- First gear of the forearm's roll drive in a robot arm; sits on the motor's shaft.
- All levels count from the motor's flange face.
- Shaft: 14 mm, 25 mm long from the flange face, with a 20 mm shoulder at level 4 that the gear is drawn up against, a 5 × 5 × 16 key and an M4 thread in its end.
- Mating wheel: 93 teeth, module 1.25, 20°, at levels 14 to 26, its centre 71.25 mm away.
- Wanted ratio: 93:21.
- The way round the gear is 34 mm wide from level 4 on.
- 2.2 N m continuous, 5.5 N m peak, up to 3,460 rpm, reversing.
- Greased, closed chamber.
- Yearly need: 3,000.

The wheel runs beside the motor shaft itself, so the teeth can lie right over the shaft and overhang is small. Twenty-one teeth of module 1.25 measure 28.75 mm over the tips and clear the 34 mm way by 2.6 mm.

The keyway decides whether this works: its corners leave 1.9 mm of steel below the tooth roots, and the groove at its end leaves 1.8 mm. The teeth run the whole way from 4 to 26 mm, so no larger hub stands in the hob's path.

At peak the tooth force is 5.5 N m / 13.1 mm = 420 N. Over the wheel's 12 mm that is about 85 MPa of bending, which is low for case-hardened 16MnCr5.

The blank is turned from bar. A 22 mm collar closes the front and takes an M4 end screw. The bore is slotted for the key and ground after hardening. A keyway that stops in solid steel at level 24 can't be slotted, because the tool has nowhere to run out. So the bore has a turned groove, 19.5 mm in diameter, from level 24 to its floor at 27. It clears the keyway's corners, which are 19.3 mm across, and leaves 1.25 mm of steel in the collar, which carries only the end screw's pull.

CAD program (build123d, mm):

```python
"""J4 input gear."""

import math
from collections import namedtuple
from types import SimpleNamespace as Sizes
from build123d import *

Gear = namedtuple("Gear", "module teeth start end shift helix", defaults=(0, 0))
Key = namedtuple("Key", "width height length sunk")


def polar(radius, angle, centre=(0, 0)):
    return centre[0] + radius * math.cos(math.radians(angle)), centre[1] + radius * math.sin(math.radians(angle))


def box(x0, x1, y0, y1, radius=0):
    return [(x0, y0, radius), (x1, y0, radius), (x1, y1, radius), (x0, y1, radius)]


def spaced(first, last, count):
    return [first + (last - first) * k / (count - 1) for k in range(count)]


LEAD_IN = 0.5
BACKLASH = 0.1
J4_MOTOR = Sizes(side=80, flange=8, body=100, cap=26, pilot=70, spigot=3, circle=90, screw=5, screw_length=14, shaft=14, reach=25, end_screw=4, key=Key(5, 5, 16, 3), plug=12, kg=2.9)
J4_INPUT = Gear(1.25, 21, 4, 26)
J4_INPUT_GEAR = [J4_INPUT.start, (28.75, J4_INPUT.end), (22, 38)], [J4_INPUT.start, (14, 24), (19.5, 27), (4.5, 38)]  # the bore's wide step is the groove where the slotting tool runs out
UP = (0, 0, 1)


def outline(corners, inset=0.0):
    """A closed wire through corners (x, y, radius), moved inward by inset."""
    points, bends = [Vector(x, y) for x, y, _ in corners], []
    for k, (point, corner) in enumerate(zip(points, corners)):
        a, b = (point - points[k - 1]).normalized(), (points[(k + 1) % len(points)] - point).normalized()
        turn = math.atan2(a.cross(b).Z, a.dot(b))
        inward = Vector(-a.Y - b.Y, a.X + b.X).normalized()
        tip = point + inward * (inset / math.cos(turn / 2))
        radius = max(corner[2] - inset * math.copysign(1, turn), 0.5) if corner[2] else 0
        run = radius * math.tan(abs(turn) / 2)
        bends.append((tip - a * run, tip + inward * math.copysign(radius / math.cos(turn / 2) - radius, turn), tip + b * run, radius, a))
    edges = []
    for before, bend in zip(bends[-1:] + bends, bends):
        assert (bend[0] - before[2]).dot(bend[4]) > 1e-6, f"the radii overlap near {bend[0]}"
        edges += [Edge.make_line(before[2], bend[0])] + ([Edge.make_three_point_arc(*bend[:3])] if bend[3] else [])
    return Wire(edges)


def prism(plane, corners, z0, z1, inset=0.0):
    return Solid.extrude(plane.offset(z0) * Face(outline(corners, inset)), plane.z_dir * (z1 - z0))


def cut(*solids):
    add(list(solids), mode=Mode.SUBTRACT)


def contour(steps, inside=False, lead=LEAD_IN):
    """Points (radius, level) along turned steps, with a lead-in on every corner that stands out."""
    way, start, points = -1 if inside else 1, steps[0], []
    radii = [-way * math.inf, *(d / 2 for d, _ in steps[1:]), -way * math.inf]
    for before, r, after, (_, end) in zip(radii, radii[1:], radii[2:], steps[1:]):
        first, last = (way * (r - other) > 1.5 * lead and end - start > 2.5 * lead > 0 for other in (before, after))
        points += [(r - way * lead, start), (r, start + lead)] if first else [(r, start)]
        points += [(r, end - lead), (r - way * lead, end)] if last else [(r, end)]
        start = end
    return points


def half_section(outside, inside=None, lead=LEAD_IN):
    """The sketch that a turned piece is revolved from."""
    bore = contour(inside, True, lead) if inside else [(0, outside[0]), (0, outside[-1][1])]
    return Plane.XZ * Face(Wire.make_polygon(contour(outside, lead=lead) + bore[::-1]))


def keyway_depth(key, shaft):
    return shaft / 2 - key.sunk + key.height + 0.3


def keyway(key, shaft, z0, z1):
    cut(prism(Plane.XY, box(0, keyway_depth(key, shaft), -key.width / 2, key.width / 2), z0, z1))


def pitch_radius(gear):
    return gear.module * gear.teeth / 2 / math.cos(math.radians(gear.helix))


def tip_radius(gear):
    return pitch_radius(gear) + gear.module * (1 + gear.shift)


def half_tooth(gear, radius):
    """Half the angle that a tooth fills at a radius, in radians."""
    slope = math.tan(math.radians(20))
    across = math.atan(slope / math.cos(math.radians(gear.helix)))
    here = math.acos(min(pitch_radius(gear) * math.cos(across) / radius, 1))
    return (math.pi / 2 + 2 * gear.shift * slope) / gear.teeth - BACKLASH / 4 / pitch_radius(gear) + math.tan(across) - across - math.tan(here) + here


def toothed(gear, beyond=0.0):
    """A gear's cross-section, with a tooth on +x; beyond carries the flanks on past the tips."""
    tip, step = tip_radius(gear) + beyond, 360 / gear.teeth
    root = tip_radius(gear) - 2.25 * gear.module
    flank = [(r, math.degrees(half_tooth(gear, r))) for r in spaced(root, tip, 7)]
    edges = []
    for at in (k * step for k in range(gear.teeth)):
        rising, falling = [polar(r, at - a) for r, a in flank], [polar(r, at + a) for r, a in flank[::-1]]
        edges += [Edge.make_spline([Vector(p) for p in rising]), Edge.make_three_point_arc(rising[-1], polar(tip, at), falling[0]), Edge.make_spline([Vector(p) for p in falling]),
                  Edge.make_three_point_arc(falling[-1], polar(root, at + step / 2), polar(root, at + step - flank[0][1]))]
    return Wire(edges)


def spur_teeth(gear):
    waste = Face(Wire.make_circle(tip_radius(gear) + 2), [toothed(gear, 0.15 * gear.module)])
    extrude(Plane.XY.offset(gear.start) * waste, gear.end - gear.start, UP, mode=Mode.SUBTRACT)


steps = J4_INPUT_GEAR
teeth = J4_INPUT
motor = J4_MOTOR

with BuildPart() as gear:
    revolve(half_section(*steps), Axis.Z)
    spur_teeth(teeth)
    keyway(motor.key, motor.shaft, steps[0][0], motor.reach)  # ends inside the groove

result = gear.part
```
